- Task: join the tops of two uprights on a sweeper and carry the plate under its roof lidar without visible sway.
- Uprights: square steel tube 30 x 30 x 2, 340 mm apart between centres. The beam lies across their top ends.
- Lidar plate: 132 x 106 mm, lying on the beam, its middle 28 mm ahead of the uprights' line. A cable hole of 25 mm goes through that middle and must stay open below.
- Load: about 1.2 kg of lidar and housing, but people rest their weight on it: allow 300 N straight down.
- Indoors and out.
- 300 a year.

The uprights' own tube, 30 x 30 x 2 in S235, is the first thing to try, since it saves a second stock size. The cable hole's edge comes within 15.5 mm of the beam's centreline, so a 30 mm tube just fits and a 40 mm one would cover part of the hole.

Strength is no problem. Somebody leaning with 300 N at mid-span gives 300 x 340 / 4 = 25.5 N m, or 14 MPa, and a sag of about 0.04 mm. A closed tube also resists the twist from the plate's 28 mm offset, which an angle or channel would do poorly.

It is sawn square at 380 mm and needs no holes. That is 5 mm more than the uprights' outer faces at each end, a ledge for the weld.

CAD program (CadQuery, mm):

```python
"""Frame beam."""

import cadquery as cq

FRAME_Y = 170
FRAME_TUBE = 30
CROSS_TUBE_L = 2 * FRAME_Y + FRAME_TUBE + 10
TUBE_WALL = 2


def tube(length):
    outer = (
        cq.Workplane("XY")
        .rect(FRAME_TUBE, FRAME_TUBE)
        .extrude(length)
        .edges("|Z")
        .fillet(2 * TUBE_WALL)
    )
    inner = (
        cq.Workplane("XY")
        .rect(FRAME_TUBE - 2 * TUBE_WALL, FRAME_TUBE - 2 * TUBE_WALL)
        .extrude(length)
        .edges("|Z")
        .fillet(TUBE_WALL)
    )
    return outer.cut(inner)


def make_frame_beam():
    return tube(CROSS_TUBE_L)


result = make_frame_beam()
```
